- Job: seal the long side covers of a robot's forearm to IP67; one on each flank.
- Datum: a point on the forearm's centre line, x toward the hand, z up, in mm. The joint's outline is made of lines and arcs round R41 at (335, 0), R10 at (83, ±33), and two flat bellies of R150 that reach z = ±46 at x = 200.
- The cover's rim is 2.5 mm wide and unmachined. It faces a machined surface across a gap of 1.3 mm.
- The gap is set by twelve pads of 5.4 mm on the cover, at (82, ±37), (135, ±40), (205, ±41.5), (272, ±39), (322, ±37) and (365, ±21).
- Needed: 8,000 a year. Water, dust and chips outside; motors and belts inside.

The joint is 303 mm long and only 92 mm high, with moving belts just inside it, so the gasket should be narrow and still seal an uneven rim. Closed-cell foam of 2 mm goes down to 1.3 mm at the pads, a squeeze of 35%.

A 4 mm strip covers the 2.5 mm rim with a little to spare. The pads' centres lie 4.4 to 5.9 mm from the edge, so their 5.6 mm holes would cut through the strip's inner side. An eye round each hole keeps 1.9 mm of foam there, and at least 1.5 mm stays on the outer side.

The outline and the holes are symmetrical about the centre line, so the same piece fits either flank. It is cut from sheet in one stroke of a steel-rule die.

CAD program (build123d, mm):

```python
"""Forearm gasket, drawn flat: x is the brief's x, y is the brief's z, and the thickness rises from z = 0."""

import math
from build123d import *

FOREARM_LENGTH = 335
FOAM = 2
CLEARANCE = {3: 3.4, 4: 4.5, 5: 5.5, 6: 6.6, 8: 9, 10: 11}
LINK_GAP = 2
ELBOW_FRONT = 70
FOREARM_ROOT = ELBOW_FRONT + LINK_GAP
NOSE_R, FOREARM_HALF = 41, 46
FOREARM_SCREWS = [(x, s * z) for x, z in ((82, 37), (135, 40), (205, 41.5), (272, 39), (322, 37), (365, 21)) for s in (-1, 1)]


def tangents(corners, inset=0):
    """For each corner circle (u, v, r): its centre, its radius and the angles at which an outline comes and goes."""
    rings = [(Vector(u, v), r - inset) for u, v, r in corners]
    normals = [math.atan2((b - a).Y, (b - a).X) - math.acos((ra - rb) / (b - a).length) for (a, ra), (b, rb) in zip(rings, rings[1:] + rings[:1])]
    return [(c, r, normals[k - 1], normals[k]) for k, (c, r) in enumerate(rings)]


def outline(corners, inset=0):
    """A face of lines and arcs round the circles (u, v, r), anticlockwise; a negative r makes a hollow corner."""
    arcs = []
    for centre, r, come, go in tangents(corners, inset):
        turn = (go - come) % math.tau - (math.tau if r < 0 else 0)
        arcs.append([centre + Vector(math.cos(a), math.sin(a)) * r for a in (come, come + turn / 2, go)])
    edges = [e for a, b in zip(arcs, arcs[1:] + arcs[:1]) for e in (Edge.make_three_point_arc(*a), Edge.make_line(a[2], b[0]))]
    return Face(Wire(edges))


J5_AT = (FOREARM_LENGTH, 0)


def forearm_side(root, radius):
    """The forearm's outline: a round nose, a slight belly, and two corners at its root."""
    return [(*J5_AT, NOSE_R), (200, FOREARM_HALF - 150, 150), (root + radius, 43 - radius, radius), (root + radius, radius - 43, radius), (200, 150 - FOREARM_HALF, 150)]


def pad_diameter(thread):
    return CLEARANCE[thread] + 2


FOREARM_COVER_SIDE = forearm_side(FOREARM_ROOT + 1, 10)
corners = FOREARM_COVER_SIDE
band = 4
screws = FOREARM_SCREWS
hole = pad_diameter(3)
thickness = FOAM

with BuildPart() as part:
    with BuildSketch():
        add(outline(corners))
        add(outline(corners, band), mode=Mode.SUBTRACT)
        with Locations(*screws):
            Circle(hole / 2 + 2)
        add(outline(corners), mode=Mode.INTERSECT)
        with Locations(*screws):
            Circle(hole / 2 + 0.1, mode=Mode.SUBTRACT)
    extrude(amount=thickness)

result = part.part
```
